- Holds down the outer ring of a 6004 bearing in a vertical column, and helps to keep a leak from above out of it.
- Datum: the web's upper face. The bearing is 42 mm across and stands 3 mm above it.
- Web: three M5 threads on a 58 mm circle, one at 90°. The surrounding bore is 75 mm.
- A slinger turns with the shaft above: 45 mm outside, with a downward skirt 41 mm inside. The skirt's rim is 5.7 mm above the web, and the hollow behind it is 4 mm deep round a 30 mm hub.
- Running thrust goes down into the web. Upward, allow 200 N, when the rotor is pulled off by hand.
- Leaked product: salty, mildly acid, up to 100 °C.
- 200 a year.

Two jobs meet in one turned ring of stainless 316, which stands the leaked product.

To hold the bearing, the underside has a recess 42.15 mm across and 3 mm deep, which fits over the ring that stands proud. At the ring's own 42 mm it would have no play, so it is turned to between 42.1 and 42.2 mm, and the cap surely goes on. Above it 2 mm of metal remains. At 200 N the shear there is 200 / (π x 42.15 x 2), under 1 MPa. The flange is 5 mm thick and 70 mm across, which leaves 3.2 mm outside the screw holes and 2.5 mm to the bore for a leak to run off.

Against the leak, a lip rises 4 mm round the 36 mm opening. It is 39 mm outside, so it stands 1 mm inside the skirt and overlaps it by 3.3 mm. Liquid would have to climb that lip to reach the bearing through the opening. It also clears the slinger's hub by 3 mm and the bottom of its hollow by 0.7 mm.

The lip does not guard the joint under the flange. Metal on metal, a leak could creep in there from the rim and through the screw holes. So the cap is bedded on a thin, unbroken ring of neutral-cure silicone sealant. It is laid on the 4.7 mm of flat between the recess and the screw holes, nearer the holes, to keep it off the bearing. The cap is screwed down while the sealant is wet, so that it still seats on the bearing. Whenever the cap has been off, both faces are cleaned and the ring is laid anew.

The model, in CadQuery:

```python
"""Bearing cap. Shuts in the upper bearing's outer ring; its lip stands inside the slinger's skirt.
It is bedded on a ring of silicone sealant between the recess and the screw holes."""

import cadquery as cq

EDGE = 0.5  # broken edge
CLEAR = {4: 4.5, 5: 5.5, 6: 6.6, 8: 9, 10: 11}
WEB_HOLE = 36
SEAT_DEEP = 9
UPPER = (20, 42, 12, 27)
CAP_D, CAP_T, CAP_PCD, LIP_D, LIP_H = 70, 5, 58, 39, 4
RECESS_PLAY = 0.15  # on the diameter, over the bearing's outer ring; 0.1 to 0.2 when turned

grip, top = UPPER[2] - SEAT_DEEP, CAP_T + LIP_H
recess = (UPPER[1] + RECESS_PLAY) / 2

part = (
    cq.Workplane("XZ")
    .polyline([
        (recess, 0),
        (CAP_D / 2, 0),
        (CAP_D / 2, CAP_T),
        (LIP_D / 2, CAP_T),
        (LIP_D / 2, top),
        (WEB_HOLE / 2, top),
        (WEB_HOLE / 2, grip),
        (recess, grip),
    ])
    .close()
    .revolve(360, (0, 0, 0), (0, 1, 0))
)

part = part.edges(cq.selectors.RadiusNthSelector(-1)).chamfer(EDGE)
part = part.faces("<Z").edges(cq.selectors.RadiusNthSelector(0)).chamfer(EDGE)
part = part.faces(">Z").edges().chamfer(0.3)

result = (
    part.copyWorkplane(cq.Workplane("XY", origin=(0, 0, CAP_T)))
    .polarArray(CAP_PCD / 2, 90, 360, 3)
    .hole(CLEAR[5])
)
```
